Live 208 V terminals on the back of a power supply need a cover that keeps out a 12.5 mm finger and comes off without disturbing the mains cord. It sits on two metal posts, 50 mm high with M3 threads and 66 mm apart one above the other; from the point midway between them, the terminal block reaches 38 mm to one side, 38 mm up and down and 20 mm off the panel, and on the other side an upright plate with the cord's gland, 78 mm wide and 49 mm high, has its outer face at 45 mm. There is room for 54 mm on the block's side, 46 mm down and 50 mm up, the gland's plate takes any pull on the cord, the cover must be earthed, and 300 are made a year.

Since the gland's plate already closes one side, the cover needs only a face and three walls, and it lifts straight off past the cord. I laser-cut and fold it from 2 mm 5052 aluminium, 90 × 84 mm and 51.5 mm deep.

The face rests on the 50 mm posts, so the walls end 0.5 mm short of the panel and can't hold the face off its seats. Inside, the cover is 80 mm high. That leaves 1 mm either side of the gland's plate and 2 mm above and below the terminal block.

The three walls are separate flaps and are not welded. Each of the two corners between them stays open by about 5.7 mm, which gives the bends relief and is still too narrow for a finger.

Two 3.4 mm holes, 66 mm apart, take the M3 screws. The sheet is passivated and not painted, so screws and posts connect it to earth. No cord load reaches it, so 2 mm is enough.

CAD program (CadQuery, mm):

```python
"""Mains cover, lying on its face.

The origin is midway between the screw holes, on the outer face, 52 mm off the panel.
+z points to the panel, the terminal block is on the -x side and the gland's plate on the +x side.
"""

import cadquery as cq

SHEET_T = 2
CLEAR = {3: 3.4, 4: 4.5, 5: 5.5, 6: 6.6}
HOOD_W = 90
HOOD_H = 84
HOOD_DEPTH = 52
HOOD_SPAN = 66


def channel(t, length, width, leg):
    """A U-shaped sheet along x, open at the top, with an inside radius of t."""
    inside = (
        cq.Workplane("XY", origin=(0, 0, t))
        .box(length, width - 2 * t, leg, centered=(True, True, False))
        .edges("|X and <Z")
        .fillet(t)
    )
    return (
        cq.Workplane("XY")
        .box(length, width, leg, centered=(True, True, False))
        .edges("|X and <Z")
        .fillet(2 * t)
        .cut(inside)
    )


def angle(t, length, width, leg):
    """An L-shaped sheet along y, its leg on the -x side, with an inside radius of t."""
    inside = (
        cq.Workplane("XY", origin=(t, 0, t))
        .box(width, length, leg, centered=(True, True, False))
        .edges("|Y and <X and <Z")
        .fillet(t)
    )
    return (
        cq.Workplane("XY")
        .box(width, length, leg, centered=(True, True, False))
        .edges("|Y and <X and <Z")
        .fillet(2 * t)
        .cut(inside)
    )


t, lip = SHEET_T, HOOD_DEPTH - 0.5
hood = (
    angle(t, HOOD_H - 6 * t, HOOD_W, lip)
    .union(channel(t, HOOD_W - 3 * t, HOOD_H, lip).translate((1.5 * t, 0, 0)))
    .faces("<Z")
    .workplane(origin=(0, 0, 0))
    .pushPoints([(0, -HOOD_SPAN / 2), (0, HOOD_SPAN / 2)])
    .hole(CLEAR[3])
)

result = hood
```
